This part covers the brush roller of a robot vacuum from above and leads its air and dirt up into the dust bin. Measured from the body's centre on the floor (mm, z up, nose at -y), the roller turns about y 22, z 18, with a radius of 18.4 and ends at x ±72, and its bearing cap goes on to x 80.1; to come out, both first shift 6.5 toward +x. The chassis floor is at z 15, with screw bosses at (±20, -3.2) and (±60, 47.5), z 21, and at (-58, -33.6), z 31. At the -x end a round bearing boss, 12.8 across, reaches in to x -75.4. The bin's inlet, 74 x 14.5, lies at y 24.5 to 39, z 42.4, and needs a 4 wide seat for a foam seal 3 thick. A roller motor 27.7 in diameter lies along x at y -14.3, z 39.3, in a saddle at x -58, and must be held down. Grit and hair pass through, and a blocked mouth can bring 20 kPa of suction. Yearly need: 100,000.

An arch suits both the roller and the suction. At an inside radius of 19.8 mm it clears the fins by 1.4 mm, and with a 1.8 mm wall, 20 kPa presses the unbroken arch at only about 0.2 MPa. Moulded ABS does this in one piece, with the core forming chamber and throat together.

The chamber runs from x -75.5 to 86.7, so the roller has room to shift off its drive. The throat rises to z 40.4 and ends in a flat top with a 74 x 14.5 mm opening and just over 4 mm of land round it. The foam is squeezed there from 3 to 2 mm. The throat breaks the arch, though: its rear wall is flat and 79 mm long. Reckoned as a strip built in at its two ends and free along its other edges, that wall bends at 0.02 x 79² / (2 x 1.8²), or about 19 MPa, under the full suction, half of the 40 MPa or so at which ABS yields. With a modulus of 2300 MPa it also bows in by 0.02 x 79⁴ / (32 x 2300 x 1.8³), or about 1.8 mm. That is 0.4 mm more than the gap to the fins, so these, of soft silicone, may brush it until the mouth is clear.

Four ears take the low chassis bosses. A strap, 13 mm wide at its foot and 6 mm over the motor, reaches forward to the fifth, so the motor needs no clamp of its own. The strap's sides lean 5 degrees, where the mould's halves shut beside it. A round-topped notch in the end wall fits over the bearing boss.

The model, in CadQuery:

```python
"""Roller housing."""

import cadquery as cq

WALL = 2
COVER_WALL = 1.8
DRAFT = 0.6
SHUT_OFF = 5
THIN_CORNER_R = 0.8
BIG_CLEAR = 3.3
Z_EAR, EAR = 31, 1.6  # the underside of the strap's ear; the thickness of the throat's top
EAR_W = 7
Z_TOP = 75
ROLLER_AT = (22, 18)
Z_GUARD = 13
CHAMBER_R, CHAMBER_X, THROAT, Z_THROAT = 19.8, (-75.5, 86.7), (-37, 37, 24.5, 39), 40.4
CHAMBER_EARS, Z_LOW_EAR = ((-20, -3.2), (20, -3.2), (-60, 47.5), (60, 47.5)), 21
ROLLER_MOTOR_AT = (-14.3, 39.3)
ROLLER_MOTOR = (27.7, 38)
SADDLE_X = -58
STRAP_W = 13
STRAP_SCREW_Y = -33.6
DRIVE_BUSH = (10, 6)
FAR = 200

base, (y, z) = Z_GUARD + WALL, ROLLER_AT


def ear(x, ear_y, root_y, z0):
    """A screw ear, reaching back to root_y."""
    return (
        cq.Workplane("XY", origin=(x, (ear_y + root_y) / 2, z0))
        .slot2D(abs(ear_y - root_y) + EAR_W, EAR_W, 90)
        .moveTo(0, (ear_y - root_y) / 2)
        .circle(BIG_CLEAR / 2)
        .extrude(COVER_WALL)
    )


def chamber(r, grow=0):
    """The arched chamber, its ends drafted."""
    x0, x1 = CHAMBER_X[0] - grow, CHAMBER_X[1] + grow
    ends = (
        cq.Workplane("XY", origin=((x0 + x1) / 2, 0, base))
        .rect(x1 - x0, 2 * FAR)
        .extrude(Z_THROAT - base, taper=DRAFT)
    )
    return (
        cq.Workplane("YZ", origin=(-FAR, 0, 0))
        .moveTo(y - r - 0.15, base)
        .lineTo(y - r, z + 1)
        .threePointArc((y, z + r), (y + r, z + 1))
        .lineTo(y + r + 0.15, base)
        .close()
        .extrude(2 * FAR)
        .intersect(ends)
    )


def strap_section(r, front_foot):
    my, mz = ROLLER_MOTOR_AT
    return (
        cq.Workplane("YZ", origin=(-FAR, 0, 0))
        .moveTo(my - r - 0.1, front_foot)
        .lineTo(my - r, mz)
        .threePointArc((my, mz + r), (my + r, mz))
        .lineTo(my + r + 0.25, base)
        .lineTo(my, base)
        .lineTo(my, front_foot)
        .close()
    )


def throat(grow=0):
    """The throat's outline at the base, with rounded corners."""
    x0, x1, y0, y1 = THROAT
    outline = (
        cq.Sketch()
        .rect(x1 - x0 + 2 * grow, y1 - y0 + 2 * grow)
        .vertices()
        .fillet(2 + grow)
    )
    return cq.Workplane("XY", origin=((x0 + x1) / 2, (y0 + y1) / 2, base)).placeSketch(outline)


# holds the motor down in its saddle
strap = (
    strap_section(ROLLER_MOTOR[0] / 2 + COVER_WALL, Z_EAR)
    .extrude(FAR)
    .intersect(
        cq.Workplane("XY", origin=(SADDLE_X, 0, base))
        .rect(STRAP_W, FAR)
        .extrude(Z_TOP - base, taper=SHUT_OFF)
    )
    .union(ear(SADDLE_X, STRAP_SCREW_Y, STRAP_SCREW_Y + 4.5, Z_EAR))
    .cut(strap_section(ROLLER_MOTOR[0] / 2, Z_EAR - 1).extrude(FAR))
)

# all edges of the room's ends but those of the rim
room = chamber(CHAMBER_R).edges("not(|X or <Z)").fillet(THIN_CORNER_R)

housing = chamber(CHAMBER_R + COVER_WALL, COVER_WALL).union(
    throat(2.7 + COVER_WALL).extrude(Z_THROAT - base, taper=DRAFT)
)
for x, ear_y in CHAMBER_EARS:
    side = 1 if ear_y > y else -1
    rib = (
        cq.Workplane(
            "XY",
            origin=(x, y + side * (CHAMBER_R + COVER_WALL - 0.6), Z_LOW_EAR + COVER_WALL),
        )
        .rect(7.4, 2)
        .extrude(base - Z_LOW_EAR - COVER_WALL, taper=DRAFT)
    )
    housing = housing.union(ear(x, ear_y, y, Z_LOW_EAR)).union(rib)

throat_room = (
    throat(2.7)
    .extrude(Z_THROAT - EAR - base, taper=DRAFT)
    .faces(">Z")
    .edges()
    .fillet(THIN_CORNER_R)
)

r = DRIVE_BUSH[0] / 2 + 1.5
bush_notch = (
    cq.Workplane("YZ", origin=(CHAMBER_X[0] - 3, 0, 0))
    .moveTo(y - r - 0.1, base)
    .lineTo(y - r, z)
    .threePointArc((y, z + r), (y + r, z))
    .lineTo(y + r + 0.1, base)
    .close()
    .extrude(4)
)

result = (
    housing.union(strap)
    .cut(room)
    .cut(throat_room)
    .cut(throat().extrude(Z_THROAT - base))
    .cut(bush_notch)
)
```
